- Job: end a short wire-rope handle so that a steel grip bar can be fixed to it.
- Datum: the mouth where the free rope enters.
- Rope: 12 mm 7x7 stainless, up to 12.48 mm across as delivered. Its cut end must not fray.
- Bar: 14 mm round; a flat-bottomed seat, 14.5 mm across and 3 mm deep, takes the far end. The bar's axis is 17 mm from the mouth.
- Loads: 2 kN along the rope, proof-loaded to 4 kN; 180 N across at the bar.
- Close to the mouth the rope must stay springy.
- Environment: seawater. Quantity: 40 a year.

The bar sits only 17 mm from the mouth, which leaves little length to grip. The ferrule is 13 mm long. Between its chamfers 11.7 mm grips the rope. A swage that short would need 4,000 / (π x 10.4 x 11.7) = 10 MPa of hold, which I would not trust alone.

So the far end has a 0.8 mm countersink in which the wire ends are fused to the ferrule. To pull out, this weld would have to shear round the wires, over π x 10.4 x 0.8 = 26 mm²: 77 MPa at 2 kN and 153 MPa at the proof load. Annealed 316 yields in shear at about 118 MPa, so the weld carries the 2 kN alone, but at the proof load the swage must hold the last 0.9 kN, or 2.4 MPa. The weld stops the fraying too. The swage gathers the strands and steadies them. The mouth is 12 mm from the weld and can be chilled, so the free wires keep their temper.

It is turned from 316 bar with a 12.5 mm bore to take the rope. As swaged it is 14 mm outside and 10.4 mm inside. The wall is thinnest at the countersink's rim, where about 41 mm² sees 98 MPa at 4 kN. A 0.5 mm chamfer eases the mouth where the rope bends.

The part in FreeCAD (millimetres):

```python
"""Ferrule, as swaged; a socket of 12.5 gives its blank, 15.62 outside. Origin at its mouth."""

import math
import FreeCAD as App
import Part
from FreeCAD import Vector

EDGE = 0.5  # broken edge
ROPE_END_D = 10.4  # what the swage compacts the strands to
FERRULE_D = 14  # as swaged, which can't take the rope
FERRULE_L = 13
BUTTON = 0.8  # the ferrule's countersink, in which the wires' ends are fused to it; this weld, not the swage, carries the pull


def rims(part, *places):
    """The round edges at each (diameter, height)."""
    circles = [e for e in part.Edges if isinstance(e.Curve, Part.Circle)]
    return [
        e
        for e in circles
        for d, z in places
        if abs(2 * e.Curve.Radius - d) < 1e-3 and abs(e.Curve.Center.z - z) < 1e-3
    ]


def outside_d(swaged_d, socket):
    """Outside diameter of a rope fitting with that socket: swaging keeps the area of its wall."""
    return round(math.sqrt(swaged_d**2 - ROPE_END_D**2 + socket**2), 2)


socket = ROPE_END_D

ferrule = Part.makeCylinder(outside_d(FERRULE_D, socket) / 2, FERRULE_L)
ferrule = ferrule.cut(Part.makeCylinder(socket / 2, FERRULE_L + 2, Vector(0, 0, -1)))
ferrule = ferrule.makeChamfer(EDGE, rims(ferrule, (socket, 0)))
ferrule = ferrule.makeChamfer(BUTTON, rims(ferrule, (socket, FERRULE_L)))

result = ferrule
Part.show(result)
```
